This cover closes off the lockwork on the back of a safe's door and carries its electrics. Datum: the door's middle and back face; x right, y up, depth inward.

- The lockwork lies between x = -142 and -18, y = -55 and 72, up to 36.5 deep, but no more than 21 deep right of x = -23.
- A steel guide stands at x = -151.8, 28 high. Three 20 mm bolts pass it at y = -42.5, 8.5 and 59.5, depth 13.5. It has M4 threads at y = -17 and 34, same depth, placed by welding. The door has another at (67, 19).
- To carry: a battery holder 58 x 63 x 15 (two screws, 30 apart); a control board 70 x 50 (holes 62 x 42) with a buzzer; a push switch with a 7 mm bush, reachable only with the battery lid off.
- The lid has two latches 10 wide, 90 apart, catching 3.6 below the rim. Their tabs stand 5 above it.
- A shelf begins 48 deep.

Dry rooms; 20,000 a year.

So many seats and openings in one piece call for injection-moulded ABS with 2 mm walls. The cover is 240 x 157 mm and 41 mm deep: 2.5 mm clear of the lockwork inside, or 1.4 mm under the bay, and short enough for the lid to fit in front of the shelf.

A bay of 90 x 69 mm, 16.6 mm deep, takes the holder with the switch beside it, so one lid guards both. Windows in its end walls catch the latches. Four bosses carry the board, and five slots let the buzzer be heard.

The wall at the bolts has only 0.5 degrees of draft, to lie on the guide; the other sides have 1.5. Its 22 mm bolt holes and 4.5 mm screw holes need one slide in the mould. The third screw sits in a well that reaches down to the door. Its hole is a slot, 6.5 x 4.5 mm, which takes up the scatter of the welded guide.

The part in CadQuery (millimetres):

```python
"""Inner cover. The origin is the middle of the door's front face, and z points out of the safe: a depth d behind the door's back face lies at z = -DOOR_T - d."""

from math import radians, tan
import cadquery as cq

DOOR_T = 4
BOLT_Y = 8.5
BOLT_Z = -17.5
BOLT_PITCH = 51
BOLT_D = 20
WALL = 2
COVER_X, COVER_H, COVER_D = (-154, 86), 157, 41
COVER_SCREW = (67, 19)
RESET_AT = (58, -47)
VENT_AT = (64, 48)
VENT_PITCH = 5
BAY_AT, BAY, BAY_D = (26, -27.5), (90, 69), 16.6  # holds the cells and the reset button, so that the lid guards it
BATTERY_AT, HOLDER, CELL_PITCH = (16, BAY_AT[1]), (58, 63, 15), 15
CONTROL_AT = (13, 52)
CONTROL_HOLES = (62, 42)
BOSS_H = 8
LID_CATCH = 3
LATCH_W = 10
CONTROL_SCREWS = [(CONTROL_HOLES[0] * c, CONTROL_HOLES[1] * r) for r in (0.5, -0.5) for c in (-0.5, 0.5)]
HOLDER_SCREWS = [(0, -CELL_PITCH), (0, CELL_PITCH)]
LEAD_WINDOW = (BATTERY_AT[0] + HOLDER[0] / 2, BATTERY_AT[1] + 1.5 * CELL_PITCH)
COVER_Z = -DOOR_T - COVER_D
BAY_Z = COVER_Z + BAY_D


def turned(*profile):
    """A solid about z from its half section (radius, z)."""
    return cq.Workplane("XZ").polyline(profile).close().revolve(360, (0, 0, 0), (0, 1, 0))


def boss(diameter, height):
    """A moulded boss that stands on z = 0 and narrows by its draft."""
    return turned((0, 0), (diameter / 2 + height * tan(radians(1)), 0), (diameter / 2, height), (0, height))


def cover_form(inset):
    """The inner cover as a solid, inset from its outer face. The wall at the bolts has the least draft, to lie on the guide."""
    depth = COVER_D - inset
    left, side = inset + depth * tan(radians(0.5)), inset + depth * tan(radians(1.5))
    form = (
        cq.Workplane("XY", origin=(0, 0, -DOOR_T))
        .moveTo(COVER_X[0] + inset, BOLT_Y)
        .rect(COVER_X[1] - COVER_X[0] - 2 * inset, COVER_H - 2 * inset, centered=(False, True))
        .workplane(offset=-depth)
        .moveTo(COVER_X[0] + left, BOLT_Y)
        .rect(COVER_X[1] - COVER_X[0] - left - side, COVER_H - 2 * side, centered=(False, True))
        .loft(ruled=True)
        .edges("not >Z")
        .fillet(3 - inset)
    )
    # battery bay
    outline = cq.Sketch().rect(BAY[0] + 2 * inset, BAY[1] + 2 * inset).vertices().fillet(1 + inset)
    bay = cq.Workplane("XY", origin=(*BAY_AT, COVER_Z)).placeSketch(outline).extrude(BAY_D + inset, taper=1)
    # well for the third screw
    well = boss(10 + 2 * inset, COVER_D - WALL + inset).translate((*COVER_SCREW, COVER_Z))
    return form.cut(bay).cut(well)


def lid_windows():
    """The openings in the bay's walls that the lid's latches catch in."""
    draft = BAY_D * tan(radians(3))
    window = (
        cq.Workplane("XY", origin=(*BAY_AT, COVER_Z + LID_CATCH))
        .rect(4, LATCH_W + 2)
        .workplane(offset=BAY_D)
        .rect(4 + 2 * draft, LATCH_W + 2 + 2 * draft)
        .loft(ruled=True)
    )
    reach = BAY[0] / 2 + 1
    return window.translate((-reach, 0, 0)).union(window.translate((reach, 0, 0)))


cover = cover_form(0).cut(cover_form(WALL)).cut(lid_windows())

for at, places, z, height in ((CONTROL_AT, CONTROL_SCREWS, COVER_Z + WALL, BOSS_H), (BATTERY_AT, HOLDER_SCREWS, BAY_Z + WALL, BOSS_H - 1)):
    for x, y in places:
        cover = cover.union(boss(6, height).translate((at[0] + x, at[1] + y, z)))

cover = cover.cut(
    cq.Workplane("XY", origin=(*CONTROL_AT, COVER_Z + WALL - 0.6))
    .pushPoints(CONTROL_SCREWS)
    .circle(2.3 / 2)
    .extrude(BOSS_H + 1)
)
cover = cover.cut(
    cq.Workplane("XY", origin=(*BATTERY_AT, BAY_Z))
    .pushPoints(HOLDER_SCREWS)
    .circle(2.3 / 2)
    .extrude(BOSS_H + WALL)
)

cover = cover.cut(
    cq.Workplane("XY")
    .pushPoints([COVER_SCREW])
    .slot2D(6.5, 4.5)  # takes up the scatter of the welded guide
    .pushPoints([RESET_AT])
    .circle(7.2 / 2)
    .extrude(COVER_Z)
)
cover = cover.cut(
    cq.Workplane("XY", origin=(*LEAD_WINDOW, 0))
    .placeSketch(cq.Sketch().rect(6, 8).vertices().fillet(1))  # passes the battery's plug
    .extrude(COVER_Z)
)

# slots for the buzzer's sound
cover = cover.cut(
    cq.Workplane("XY", origin=(*VENT_AT, COVER_Z))
    .rarray(1, VENT_PITCH, 1, 5)
    .slot2D(24, 2.5)
    .extrude(WALL)
)

cover = cover.cut(
    cq.Workplane("YZ", origin=(COVER_X[0], BOLT_Y, BOLT_Z))
    .rarray(BOLT_PITCH, 1, 3, 1)
    .circle(BOLT_D / 2 + 1)
    .rarray(BOLT_PITCH, 1, 2, 1)
    .circle(4.5 / 2)
    .extrude(2 * WALL)
)

result = cover
```
